The carriage joins a 20 kg payload to four guide blocks and a ball nut. Datum: screw axis, and the face that meets the nut's flange; distances run back from it.

- Blocks: centres 31 and 77 back, ±32.5 across, tops 6 above; 20 wide, 40 long, M3 threads 3 deep on 16 × 15.
- Nut: body 28 × 48, four M4 at ±17, ±7; grease groove 31 back. The screw, 16 mm, must centre it.
- Payload: four M5 on a 46 mm square centred 38 back, face at most 19.5 above.
- Base channel: 50 wide, 20 deep below the axis, with 9 mm sloped corners.
- Two buffers with 6 mm M3 studs at ±15 on the rear face.
- An M3 sensor flag on each side; greasing from one side.
- Thrust 1,080 N either way, 60 above the payload face.
- At most 100 long and 95 wide.
- 500 a year, indoors.

Nut housing and table are one piece, milled from 6061-T6 plate, so block seats and the shoulder that guides them come from one set-up. The housing is a keel, 44.8 mm wide, that hangs between the blocks and ends 3 mm above the channel's floor. Only one row of blocks lies against it; the other has 0.2 mm of room.

The nut seat is 28.2 mm across, so the screw can centre the nut before its flange is clamped. The payload face stands 15 mm above the axis, which keeps the lever short but leaves only 0.9 mm of metal over the seat. The payload must bear on both sides of it.

M5 threads are blind, 7 mm deep, so no payload screw reaches a block. M3 × 8 screws, sunk 3.5 mm, get 2.5 mm of thread in the blocks. Flag holes lie between the blocks, each in a 10 mm pocket that keeps the flag square. A 3.3 mm way leads from a sunk nipple seat to the nut's groove.

CAD program (build123d, mm):

```python
"""Carriage. The origin is on the screw's axis, midway along the part: the face that meets the nut's flange is at x = 46.
The motor lies toward -x, the near blocks toward -y and the far edge toward +y."""

from build123d import *

def both_sides(across, high):
    return [(-across / 2, high), (across / 2, high)]


def four_holes(first, second, centre=(0, 0)):
    return [(centre[0] + a * first / 2, centre[1] + b * second / 2) for a, b in ((-1, -1), (1, -1), (1, 1), (-1, 1))]


PITCH = {1.4: 0.3, 3: 0.5, 4: 0.7, 5: 0.8, 6: 1, 10: 1}
CLEARANCE = {3: 3.4, 4: 4.5}
COUNTERBORE = {3: 6, 4: 7.5}
RUN_OUT = 3  # pitches drilled beyond a blind thread
LEAD_IN = 0.5  # chamfer on seats and spigots
WIDTH = 85
MOTOR_FLANGE, MOTOR_GAP = 60, 0.5  # the servo clears a flat bed under the base
AXIS_Z = MOTOR_FLANGE / 2 + MOTOR_GAP
BASE_H = AXIS_Z - 4
RAIL_SPAN = 65
RAIL_FLOAT = 0.2  # room to set the second rail and its blocks
BLOCK_W = 20
BLOCK_H = 10
BLOCK_PATTERN = (16, 15)
BLOCK_PITCH = 46
BLOCKS = four_holes(BLOCK_PITCH, RAIL_SPAN)
BLOCK_HOLES = [hole for block in BLOCKS for hole in four_holes(*BLOCK_PATTERN, block)]
NUT_D, NUT_L = 28, 48
FLANGE_HOLES = four_holes(34, 14)  # M4, for the nut's flange
FLANGE_THREAD = 10
CARRIAGE_L, CARRIAGE_TOP = 92, 15
CARRIAGE_SEAT = BASE_H + BLOCK_H - AXIS_Z
TABLE_W, TABLE_STEP, WING_CHAMFER = 58, 1, 3
KEEL_W = RAIL_SPAN - BLOCK_W
KEEL_DEEP, KEEL_CHAMFER = 17, 5
NUT_FLOAT = 0.1  # the screw centres the nut before its flange is clamped, whatever the blocks' height
NUT_SEAT_D, NUT_SEAT_DEEP, NUT_LEAD_IN, SCREW_WAY = NUT_D + 2 * NUT_FLOAT, NUT_L + 2, 0.3, 18
BLOCK_SINK = 3.5
TOOL_PITCH, TOOL_X = 46, 8
TOOL_HOLES = four_holes(TOOL_PITCH, TOOL_PITCH, (TOOL_X, 0))
TOOL_THREAD = 7  # M5, blind, so that no payload screw reaches the blocks
TOOL_RUN_OUT = 1.5  # pitches, to a flat floor
FLAG_X, FLAG_SPAN = -TOOL_X, 74
FLAG_HOLES = [(FLAG_X, side * FLAG_SPAN / 2) for side in (-1, 1)]  # M3, between the blocks
FLAG_SEAT_W, FLAG_SEAT_L, FLAG_SEAT_DEEP, FLAG_SEAT_R = 10, 10, 1.5, 2.5  # a pocket in each wing keeps a sensor flag square
CARRIAGE_HOLES = [(x - TOOL_X, y) for x, y in BLOCK_HOLES]
NIPPLE_D = 4
NIPPLE_NOTCH_W, NIPPLE_NOTCH_DEEP, NIPPLE_THREAD = 8, 3.5, 7
GREASE_X, GREASE_Y, GREASE_Z = BLOCK_PITCH / 2 - TOOL_X, WIDTH / 2 - NIPPLE_NOTCH_DEEP, 10
GREASE_WAY, GREASE_WAY_L = NIPPLE_D - PITCH[NIPPLE_D], 32  # straight into the nut's seat
BUFFER_THREAD = 7.5
CARRIAGE_BUFFERS = both_sides(30, 0)
UP = (Align.CENTER, Align.CENTER, Align.MIN)
DOWN = (Align.CENTER, Align.CENTER, Align.MAX)


def far_face(x):
    """The plane across the axis that looks away from the motor."""
    return Plane.YZ.offset(x)


def motor_face(x):
    """The plane across the axis that looks toward the motor."""
    return Plane((x, 0, 0), x_dir=(0, -1, 0), z_dir=(-1, 0, 0))


def nipple_seat():
    """The floor of the notch in the carriage's far edge."""
    return Plane((GREASE_X, GREASE_Y, GREASE_Z), x_dir=(1, 0, 0), z_dir=(0, 1, 0))


def drilled(d, deep):
    Cylinder(d / 2, deep, align=DOWN, mode=Mode.SUBTRACT)


def tapped(size, deep, run_out=RUN_OUT):
    drilled(size, deep)
    drilled(size - PITCH[size], deep + run_out * PITCH[size])


def bored(d, deep, lead_in=LEAD_IN):
    drilled(d, deep)
    Cone(d / 2, d / 2 + lead_in, lead_in, align=DOWN, mode=Mode.SUBTRACT)


side, keel, wing = WIDTH / 2, KEEL_W / 2, CARRIAGE_TOP - TABLE_STEP
with BuildPart() as carriage:
    with BuildSketch(Plane.YZ):
        with BuildLine():
            Polyline((0, -KEEL_DEEP), (keel - KEEL_CHAMFER, -KEEL_DEEP), (keel, KEEL_CHAMFER - KEEL_DEEP), (keel, CARRIAGE_SEAT),
                     (side, CARRIAGE_SEAT), (side, wing - WING_CHAMFER), (side - WING_CHAMFER, wing), (TABLE_W / 2 + TABLE_STEP, wing),
                     (TABLE_W / 2, CARRIAGE_TOP), (0, CARRIAGE_TOP), close=True)
        make_face()
        mirror(about=Plane.YZ)
        with Locations((keel, CARRIAGE_SEAT)):  # only the near blocks lie against the keel
            Rectangle(2 * RAIL_FLOAT, CARRIAGE_SEAT + KEEL_DEEP, align=(Align.CENTER, Align.MAX), mode=Mode.SUBTRACT)
    extrude(amount=CARRIAGE_L / 2, both=True)
    with BuildSketch(Plane.XY.offset(wing)), Locations((FLAG_X, -side), (FLAG_X, side)):
        RectangleRounded(FLAG_SEAT_W, 2 * FLAG_SEAT_L, FLAG_SEAT_R)
    extrude(amount=-FLAG_SEAT_DEEP, mode=Mode.SUBTRACT)
    with Locations(Plane.XY.offset(CARRIAGE_TOP)):
        with Locations(*CARRIAGE_HOLES):
            drilled(CLEARANCE[3], CARRIAGE_TOP - CARRIAGE_SEAT)
            drilled(COUNTERBORE[3], BLOCK_SINK)
        with Locations(*TOOL_HOLES):
            tapped(5, TOOL_THREAD, TOOL_RUN_OUT)
        with Locations(*FLAG_HOLES):
            drilled(3, CARRIAGE_TOP - CARRIAGE_SEAT)
    with Locations(far_face(CARRIAGE_L / 2)):
        bored(NUT_SEAT_D, NUT_SEAT_DEEP, NUT_LEAD_IN)
        drilled(SCREW_WAY, CARRIAGE_L)
        with Locations(*FLANGE_HOLES):
            tapped(4, FLANGE_THREAD)
    with Locations(motor_face(-CARRIAGE_L / 2)), Locations(*CARRIAGE_BUFFERS):
        tapped(3, BUFFER_THREAD)
    with Locations(nipple_seat()):
        Box(NIPPLE_NOTCH_W, CARRIAGE_TOP, NIPPLE_NOTCH_DEEP, align=UP, mode=Mode.SUBTRACT)
        drilled(NIPPLE_D, NIPPLE_THREAD)  # M4
        drilled(GREASE_WAY, GREASE_WAY_L)

result = carriage.part
```
